- Turns with a vertical shaft at 51,000 rpm and lifts oil from a sump to a bearing; flow must begin by 15,000 rpm.
- Depths are from the lower bearing's underside, where the part also clamps the inner ring (10 bore, 15 outside).
- Shaft end: 10.01 pilot to 3 deep, M8 × 1 thread from 6 to 15 deep, 4 mm oil bore. It turns clockwise seen from above.
- Oil outlet: 132.5 above the datum.
- Sump: floor 48 deep, oil surface about 29 deep at rest. Four ribs reach in to 9 mm radius, with tops 28 deep.
- A fixed 22 mm hole surrounds it at the bearing.
- Feed wanted: about 2 mL a minute, since flooded bearings overheat.
- It overhangs the bearing, so mass and run-out count.

Spin does the pumping. In a 4 mm bore at 15,000 rpm the oil's wall speed is 3.1 m/s, worth 3.1² / 19.6 = 0.5 m of head, against a lift of about 0.16 m.

The part is turned from 7075-T6, a third of steel's mass on the overhang. It reaches 41 mm down: well under the oil, and 7 mm clear of the floor. Outside it tapers from 14 to 5 mm, which takes mass off the far end.

A 1 mm mouth, 5 mm long, meters the feed; the 2 mL a minute is still to be tested. A drill's cone then opens it to 4 mm.

A 10.03 pilot centres it on the ground shaft, because a thread alone would let it run out. The thread is right-handed, so oil drag tightens it. Two flats, 12 mm across, take a spanner.

The model, in CadQuery:

```python
"""Oil pickup."""

from math import radians, tan
import cadquery as cq

CLOSE = 0.02
RUN_OUT = 3  # tap drills go so much deeper
FINE = 1
RELIEF_W = 2
JOURNAL_D = 10.01
SHAFT_THREAD = 8
SHAFT_TAIL = 15
PILOT_L = 4
OIL_BORE = 4
COLLAR_BORE = JOURNAL_D + CLOSE
COLLAR_D = 14
PICKUP_L, PICKUP_GRIP, PICKUP_TIP, PICKUP_AF, PICKUP_FLAT_Z = 41, 24, 5, 12, 18
PICKUP_MOUTH = 1  # meters the oil to about 2 mL/min, so that the bearings are wet but never flooded

# Lifts oil to the upper bearing from 10,000 rpm; the oil's drag tightens its thread
# Its bore widens by a drill's cone, not a long taper
mouth, thread = PICKUP_TIP - PICKUP_L, SHAFT_TAIL + RELIEF_W
cone = (OIL_BORE - PICKUP_MOUTH) / 2 * tan(radians(20))

# The half section, as (diameter, height) corners, anticlockwise
section = [
    (PICKUP_MOUTH, -PICKUP_L),
    (PICKUP_TIP, -PICKUP_L),
    (COLLAR_D, -PICKUP_GRIP),
    (COLLAR_D, 0),
    (COLLAR_BORE, 0),
    (COLLAR_BORE, -PILOT_L - FINE),
    (SHAFT_THREAD, -PILOT_L - FINE),
    (SHAFT_THREAD, -thread),
    (SHAFT_THREAD - FINE, -thread),
    (SHAFT_THREAD - FINE, -thread - RUN_OUT),
    (OIL_BORE, -thread - RUN_OUT),
    (OIL_BORE, mouth + cone),
    (PICKUP_MOUTH, mouth),
]
pickup = (
    cq.Workplane("XZ")
    .polyline([(d / 2, z) for d, z in section])
    .close()
    .revolve(360, (0, 0, 0), (0, 1, 0))
)

# spanner flats
flats = (
    cq.Workplane("XY", origin=(0, 0, -PICKUP_FLAT_Z))
    .rarray(1, PICKUP_AF + COLLAR_D, 1, 2)
    .rect(COLLAR_D, COLLAR_D)
    .extrude(-PICKUP_L)
)

result = pickup.cut(flats)
```
